The front of a small cleaning robot rests on a swivelling caster, and this upright stem is what it swivels on. Heights are from the floor. The caster's acetal cup has a 4.94 mm blind bore on the swivel axis, from z 24.7 to 32. Above it the chassis has a plain bearing of 5.15 mm bore, from z 33.05 to 42.9, with free space over it to z 50. The stem must turn with the cup, carry the thrust, and keep the caster on when the robot is picked up. The roller touches the floor 11.5 mm behind the axis and pushes up with as much as 11 N. Rooms are dry, though floors get mopped. The robot has one caster, and 60,000 are built a year.

Trail and load bend the stem by 11 × 11.5 = 127 N mm. A 5 mm rod has 12.3 mm³, so it sees 10 MPa, which any steel takes; the diameter comes from the bores.

A collar 8 mm across and 1 mm thick, from z 32 to 33, sits on the cup and carries the thrust up to the chassis. Turning it would mean starting from 8 mm bar and cutting most of it away. At 60,000 a year it is upset from 5 mm wire instead, in cold-heading steel.

The foot is knurled and grips the acetal by 0.06 mm, so stem and cup turn together. The journal has 0.15 mm of play. Just above the bearing, at z 43.1, a rolled groove 4 mm in diameter and 0.75 wide takes a standard E-clip, which goes on after the caster is in. The ends are chamfered for entry, and nickel plating keeps off rust from damp floors.

The model, in CadQuery:

```python
"""Caster stem."""

import cadquery as cq

STEM_D, STEM_Z, COLLAR_Z, CLIP_Z = 5, (25, 45.5), (32, 33), 43.1


def stem_profile():
    """A knurled foot, a thrust collar, a journal, and the groove for an E-clip DIN 6799 4."""
    r, (z0, z1), (c0, c1) = STEM_D / 2, STEM_Z, COLLAR_Z
    return [
        (0, z0), (r - 0.4, z0), (r, z0 + 0.4),
        (r, c0), (4, c0), (4, c1), (r, c1),
        (r, CLIP_Z), (2, CLIP_Z), (2, CLIP_Z + 0.75), (r, CLIP_Z + 0.75),
        (r, z1 - 0.4), (r - 0.4, z1), (0, z1),
    ]


stem = cq.Workplane("YZ").polyline(stem_profile()).close().revolve(360, (0, 0), (0, 1))

result = stem
```
